- Side wall of a belt machine that carries packets between fingers; two per machine, 200 a year.
- Datum: front shaft axis, x to the rear, y up. The rear shaft is at x 1,670.
- At each shaft, a bearing hub with four M6 screws on a 72 mm circle; the shaft needs a 42 mm opening. The rear hub must move 5 mm each way to tension the belts.
- The belts' backs run 125 mm from the shafts' axes and should be covered from the side.
- Rear leg: two M8 screws at x 1,575, y −162 and −199. Front leg: welded at x 77.
- Cross walls are welded on at x 235, 835 and 1,435.
- A deck strip, 31.75 mm wide and 3 mm thick, is welded on inside, square to the wall and level with its top edge.
- A neighbouring conveyor is tied on by M8 screws at x −75 and −40, y −76.
- People lean on it: 1 kN.

The belts' path gives the outline: two half circles of 130 mm radius joined by straight edges, which hides the belts by 5 mm. At the rear the hub's travel can use this up: with the hub fully out, the belts' backs run level with the wall's end. The shape is flat and full of holes, so it is laser cut from 3 mm S235.

At the front, the hub's holes are round. At the rear the same five become slots with 5 mm of travel each way. A tab below the rear end reaches the leg's screws. The tie screws get 11 mm holes for rivet nuts, as 3 mm of sheet is too thin for an M8 thread.

A 6 mm slit runs along the middle between the shafts. Even if the two halves, each 127 mm deep, bend separately, 1 kN from above over the 1.5 m between the legs gives 375 N·m and about 23 MPa.

People also push the top edge sideways. Over the 600 mm between cross walls, 1 kN gives up to 150 N·m, and the upper half alone, 3 mm thick, would bend at about 770 MPa. With the deck strip it forms an angle section and sees about 160 MPa, below the 235 MPa at which S235 yields. So the strip must be stitch welded to the wall along its whole length.

People handle these edges, so the outline and slit are brushed to a 0.3 mm break before welding. Powder coat follows.

The part in build123d (millimetres):

```python
"""Collator side."""

import math
from collections import namedtuple
from build123d import *

EDGE_BREAK = 0.3  # brushed on the outline and the slit, as the wall is too long to tumble
SIDE_T = 3.04
LEG_D = 50.8
TIE_Z = 502
TIE_BOLTS = (-1178, -1143)
WHEEL_Y, WHEEL_Z, WHEEL_SPAN, COLLATOR_R = -1103, 578, 1670, 130
COLLATOR_LEG_Y = 472
COLLATOR_LEG_BOLTS = (379, 416)
HUB_PCD = 72
HUB_T = 20
HUB_TAKE_UP = 5
Z = Vector(0, 0, 1)
CUT = Mode.SUBTRACT
CLEAR = {3: 3.4, 4: 4.5, 5: 5.5, 6: 6.6, 8: 9, 10: 11, 12: 13.5, 16: 17.5, 20: 22}
Drilling = namedtuple("Drilling", "at way d depth kind")


def polar(r, angle, centre=(0, 0)):
    return centre[0] + r * math.cos(math.radians(angle)), centre[1] + r * math.sin(math.radians(angle))


def circle_of(plane, pcd, count, start=0):
    return [plane.from_local_coords(polar(pcd / 2, start + 360 * k / count)) for k in range(count)]


def holes(points, way, d, depth, kind="through"):
    """kind: through, blind, flat (counterbore or spot face), ream, dowel (reamed, blind), tap (blind) or tap through."""
    return [Drilling(Vector(p), way, d, depth, kind) for p in points]


def outline(circles, grow=0.0):
    """The face within a band laid anticlockwise round (u, v, radius) circles; a negative radius is a hollow curve."""
    rings = [(Vector(u, v), r + grow) for u, v, r in circles]
    normals = []
    for (a, ra), (b, rb) in zip(rings, rings[1:] + rings[:1]):
        normals.append(math.atan2((b - a).Y, (b - a).X) - math.acos((ra - rb) / (b - a).length))
    edges = []
    for k, (centre, r) in enumerate(rings):
        sweep = (normals[k] - normals[k - 1]) % math.tau - math.tau * (r < 0)
        ways = [Vector(math.cos(t), math.sin(t)) for t in (normals[k - 1], normals[k - 1] + sweep / 2, normals[k])]
        following, r_next = rings[(k + 1) % len(rings)]
        edges += [Edge.make_three_point_arc(*(centre + w * r for w in ways)), Edge.make_line(centre + ways[2] * r, following + ways[2] * r_next)]
    return Face(Wire(edges))


def corners(u0, u1, v0, v1, r):
    return [(u0 + r, v0 + r, r), (u1 - r, v0 + r, r), (u1 - r, v1 - r, r), (u0 + r, v1 - r, r)]


def plate(circles, thickness, cut_outs=(), plane=Plane.XY, mode=Mode.ADD):
    """Extrudes an outline with round (u, v, diameter) cut-outs."""
    with BuildSketch(plane) as flat:
        add(outline(circles))
        for d in {c[2] for c in cut_outs}:
            with Locations([c[:2] for c in cut_outs if c[2] == d]):
                Circle(d / 2, mode=CUT)
    extrude(flat.sketch, thickness, dir=plane.z_dir, mode=mode)


def break_edges(builder, axis=Axis.Z, windows=0):
    """Chamfers the two end faces along the axis: their outlines, and so many of their longest cut-outs."""
    ends = builder.faces().filter_by(axis).sort_by(axis)
    rims = [wire for face in (ends[0], ends[-1]) for wire in face.wires().sort_by(SortBy.LENGTH)[-1 - windows:]]
    chamfer([edge for wire in rims for edge in wire.edges()], EDGE_BREAK)


def level(z):
    return Plane.XY.offset(z)


RIVET_NUTS = {4: (6, 5, 11), 6: (9, 6, 14), 8: (11, 7, 17)}  # shank, where the thread starts, length


def take_up_slot(u, v, d, travel):
    plate([(u - travel, v, d / 2), (u + travel, v, d / 2)], SIDE_T, mode=CUT)


HUB_HOLES = holes(circle_of(level(HUB_T), HUB_PCD, 4, 45), -Z, CLEAR[6], HUB_T)

leg_y, hub = COLLATOR_LEG_Y - WHEEL_Y, [(0, 0, 42), *((h.at.X, h.at.Y, h.d) for h in HUB_HOLES)]
with BuildPart() as side:
    plate([(0, 0, COLLATOR_R), (WHEEL_SPAN, 0, COLLATOR_R)], SIDE_T, [*hub, *((y - WHEEL_Y, TIE_Z - WHEEL_Z, RIVET_NUTS[8][0]) for y in TIE_BOLTS)])
    plate(corners(leg_y - LEG_D / 2, leg_y + LEG_D / 2, COLLATOR_LEG_BOLTS[0] - WHEEL_Z - 18, 10 - COLLATOR_R, 6), SIDE_T, [(leg_y, z - WHEEL_Z, CLEAR[8]) for z in COLLATOR_LEG_BOLTS])
    plate([(140, 0, 3), (WHEEL_SPAN - 75, 0, 3)], SIDE_T, mode=CUT)  # slit between the upper and lower beam
    break_edges(side, windows=1)
    for u, v, d in hub:
        take_up_slot(WHEEL_SPAN + u, v, d, HUB_TAKE_UP)

result = side.part
```
